Each driven wheel of a small robot hangs on a channel-shaped arm. This part is the arm's fixed pivot under the chassis plate.

Datum: pivot axis (x), middle of the arm; y rearward; mm.
- Plate: underside at z 16, 5.5 holes at (±10, ±10), 3.1 dowel holes at (0, −10) and (0, 7).
- Two flanged bushes on the axis: 12 outside, 9 deep, flanges 18×1.
- Arm: 39.9 wide inside, bend radius 3; its floor lies 12.96 below the axis when level.
- The arm's wheel end is rearward. Drooping 4.7°, it must come to rest on this part, with 3.7 N m. Rising, it must stay free to 6°.
- Wheel load: 310 N at each bush, in opposite directions.
- It must not be possible to fit it back to front.
- Splashed floors; 2,000 a year.

The section is the same along y, so it comes as an extruded 6061 bar, sawn to 30 mm. That leaves a bevel to mill and holes to drill. Aluminium needs no coating against splashes here.

The width is 37.4 mm. With two 1 mm bush flanges that makes 39.4, half a millimetre less than the arm. The lower side edges are cut back 2.5 mm to clear the arm's bends.

The underside lies 11.77 mm below the axis, so at 4.7° of droop its front edge meets the arm's floor. A square rear edge would stop the rising arm at the same angle. A 5 mm bevel there frees it to 6°.

Four M5 threads, 9 mm deep, pass beside the 12 mm bore. The two dowel seats are 10 mm ahead of the axis and 7 mm behind it, so the block fits only one way round.

CAD program (CadQuery, mm):

```python
"""Pivot block."""

import math
import cadquery as cq

STOUT = 3.04
PITCH = {2: 0.4, 3: 0.5, 4: 0.7, 5: 0.8, 6: 1, 8: 1.25, 12: 1}  # M12 is the fine one
SNUG = 0.012
DOWEL_D = 3
DOWEL_L = 8
DOWEL_OUT = 3
CHASSIS_Z = 70
ARM_Z = 38
ARM_TOP = ARM_Z + STOUT
PIVOT_Z = 54
BUSH_D = 12
DROOP = 4.7
BLOCK, BLOCK_SCREW = (37.4, 30), 10
BLOCK_UNDER = round((PIVOT_Z - ARM_TOP - BLOCK[1] / 2 * math.sin(math.radians(DROOP))) / math.cos(math.radians(DROOP)), 2)  # the arm hangs against this face
BLOCK_RELIEF = 5  # the bevel on its rear edge leaves the rising arm free to 6 degrees
BLOCK_DOWEL_YS = (-10, 7)  # unlike, so that the block fits only with its bevel to the rear


def turned(points):
    """The solid of a closed (radius, height) outline about z."""
    return cq.Workplane("XZ").polyline(points).close().revolve(360, (0, 0, 0), (0, 1, 0))


def mirrored(half):
    """A line of points with its mirror image about x = 0 in front of it."""
    return [(-x, y) for x, y in reversed(half)] + list(half)


def four(x, y):
    """The corners of a rectangle of holes."""
    return [(i * x, j * y) for i in (-1, 1) for j in (-1, 1)]


def tapped(at, d, depth):
    """A blind tapped hole that goes down from a point: thread, drilled run-out and drill point."""
    core, drilled = (d - PITCH[d]) / 2, depth + 3 * PITCH[d]
    return turned([(0, 0), (d / 2, 0), (d / 2, -depth), (core, -depth), (core, -drilled), (0, -drilled - 0.6 * core)]).translate(at)


def blind(at, d, depth):
    """A reamed blind hole, with the drill's run-out under it."""
    core = round(d - 0.2, 1) / 2
    return turned([(0, 0), (d / 2, 0), (d / 2, -depth), (core, -depth), (core, -depth - 0.5), (0, -depth - 0.5 - 0.6 * core)]).translate(at)


BLOCK_OVER = CHASSIS_Z - PIVOT_Z
BLOCK_SECTION = mirrored([(BLOCK[0] / 2 - 2.5, -BLOCK_UNDER), (BLOCK[0] / 2, 2.5 - BLOCK_UNDER), (BLOCK[0] / 2, BLOCK_OVER)])
BLOCK_THREAD, LEAD_IN, DOWEL_SEAT = 9, 0.5, DOWEL_D - SNUG

bevel = (
    cq.Workplane("YZ", origin=(0, BLOCK[1] / 2, -BLOCK_UNDER))
    .polyline([(0, 0), (0, BLOCK_RELIEF), (-BLOCK_RELIEF, 0)])
    .close()
    .extrude(BLOCK[0] / 2, both=True)
)
bore = cq.Workplane("YZ").circle(BUSH_D / 2).extrude(BLOCK[0] / 2, both=True)

block = (
    cq.Workplane("XZ")
    .polyline(BLOCK_SECTION)
    .close()
    .extrude(BLOCK[1] / 2, both=True)
    .cut(bevel)
    .cut(bore)
    .edges("%CIRCLE")
    .chamfer(LEAD_IN)
)
for x, y in four(BLOCK_SCREW, BLOCK_SCREW):
    block = block.cut(tapped((x, y, BLOCK_OVER), 5, BLOCK_THREAD))
for y in BLOCK_DOWEL_YS:
    block = block.cut(blind((0, y, BLOCK_OVER), DOWEL_SEAT, DOWEL_L - DOWEL_OUT))

result = block
```
